I need a bracket that holds a rubber stop over the tail of a swinging arm. A robot has one on the left and one on the right; that makes 3,000 a year.

Datum is the stop's vertical axis, with x running outboard. The stop is 30 mm across, hangs downward and has an M8 stud 10 long. An aluminium post stands beside it, its flat top reaching from x 19 to 91 and 20 wide. It has M8 threads at x 28 and 72. When a wheel climbs too high a hump, the tail pushes the stop up with 3.5 kN.

The bracket also takes the foot of a wheel cover by an M5 screw at x 42; the foot will be set to your top face. The cover's wall runs alongside, 15 mm from the screw line, from x 15 outboard. Floor water reaches this place.

A flat plate laid on the post does the job without a weld or bend. It is 24 wide, 2 more than the post on each side, and ends in a 30 mm round that backs the whole rubber stop.

The thickness follows from bending at the first screw hole. The moment is 3.5 kN × 28 mm = 98 N m, and the section left beside a 9 mm hole is 15 × 15² / 6 = 562 mm³. That gives 174 MPa, about half the yield of S355. The 15 mm also gives the M8 stud its full 10 mm of thread, so no nut is needed on top.

The outline is symmetrical about its long axis, so one plate turned half round serves the other side. It is laser-cut, drilled and tapped in one jig, tumbled, and zinc-plated against the water.

CAD program (CadQuery, mm):

```python
"""Stop plate. It reaches over the rocker's tail and holds the upper rubber stop, and the wheel arch's rear foot."""

import cadquery as cq

WHEEL_X = 350
BUMP_X = 308
BUMP_D = 30
POST_W = 24
POST_SCREW_XS = (336, 380)
STOP_PLATE_T = 15
CLEAR = {3: 3.4, 4: 4.5, 5: 5.5, 6: 6.6, 8: 9, 10: 11}

STOP_PLATE_HOLES, STOP_PLATE_THREADS = [(x - BUMP_X, 0) for x in POST_SCREW_XS], {8: (0, 0), 5: (WHEEL_X - BUMP_X, 0)}

arm = cq.Workplane("XY").box(
    POST_SCREW_XS[1] + POST_W / 2 - BUMP_X, POST_W, STOP_PLATE_T, centered=(False, True, False)
)

plate = (
    cq.Workplane("XY")
    .circle(BUMP_D / 2)
    .extrude(STOP_PLATE_T)
    .union(arm)
    .edges("|Z")
    .fillet(5)
    .faces(">Z")
    .workplane(origin=(0, 0, 0))
    .pushPoints(STOP_PLATE_HOLES)
    .hole(CLEAR[8])
)
for d, at in STOP_PLATE_THREADS.items():
    plate = plate.faces(">Z").workplane(origin=(0, 0, 0)).pushPoints([at]).hole(d)

result = plate
```
